The vertical axis of a small robot finds its home position with a slotted optical sensor. I need the piece that interrupts the light.

The sensor stands on the head's back plate. Measured from that plate, its slot is open from 4 to 11.5 mm; it is 5 mm wide and runs along the travel. The moving saddle passes over half of it, with its underside 15 mm above the plate. The saddle's flat side lies 0.5 mm from the slot's middle plane and has two M3 threads, 10 mm apart along the travel and 25 mm above the plate. With the axis fully raised, the point midway between them is level with the sensor's light beam.

The axis can overrun the top by 7 mm before its damper is fully pressed. The sensor must stay dark all that way, or the controller would search in the wrong direction. There is no load beyond the piece's own weight at 320 mm/s. 500 a year.

The saddle's side is already parallel to the slot and half a millimetre from its middle. A flat 1 mm sheet screwed to that side therefore runs in the centre of the slot with 2 mm free on each side, and no bend is needed. It is laser cut from DC01 steel, tumbled so that no burr reaches the sensor, and zinc plated.

A 20 x 10 mm head takes the two screws. From it a tongue reaches 14 mm toward the back plate, ending 6 mm above it. That puts it 5.5 mm deep in the slot, with 2 mm left to the slot's floor.

The tongue is 16 mm wide along the travel, 8 mm to each side of the beam at the raised position. It covers the 7 mm overrun with 1 mm to spare. The upper edge gives the switching point, 8 mm below the top.

CAD program (FreeCAD, mm):

```python
"""Z flag.

The origin lies on the saddle's side, midway between the two screws and 25 mm above the back plate.
x runs down along the travel, y away from the back plate and z out of the saddle's side.
"""

import FreeCAD as App
import Part
from FreeCAD import Vector

Z_FLAG_W = 16
Z_FLAG_T = 1
Z_FLAG_TIP = 6
CLEARANCE = {3: 3.4, 4: 4.5, 5: 5.5, 6: 6.6}


def pair(span, middle=0):
    return middle - span / 2, middle + span / 2


def rounded(points, radius):
    """A closed outline with its square corners rounded."""
    arcs = []
    for i, p in enumerate(points):
        back = (points[i - 1] - p).normalize() * radius
        ahead = (points[(i + 1) % len(points)] - p).normalize() * radius
        centre = p + back + ahead
        middle = centre + (p - centre).normalize() * radius
        arcs.append((p + back, middle, p + ahead))
    edges = []
    for i, (start, middle, end) in enumerate(arcs):
        edges.append(Part.Arc(start, middle, end).toShape())
        following = arcs[(i + 1) % len(arcs)][0]
        # The arcs at the shoulders meet without a straight between them
        if (following - end).Length > 1e-6:
            edges.append(Part.LineSegment(end, following).toShape())
    return Part.Wire(edges)


FLAG_SCREW_Z = 25

left, right = pair(Z_FLAG_W)
tip = Z_FLAG_TIP - FLAG_SCREW_Z
blank = rounded([
    Vector(-10, 5, 0),
    Vector(-10, -5, 0),
    Vector(left, -5, 0),
    Vector(left, tip, 0),
    Vector(right, tip, 0),
    Vector(right, -5, 0),
    Vector(10, -5, 0),
    Vector(10, 5, 0),
], 1)
flag = Part.Face(blank).extrude(Vector(0, 0, Z_FLAG_T))

for x in pair(10):
    flag = flag.cut(Part.makeCylinder(CLEARANCE[3] / 2, Z_FLAG_T + 2, Vector(x, 0, -1)))

result = flag
Part.show(result)
```
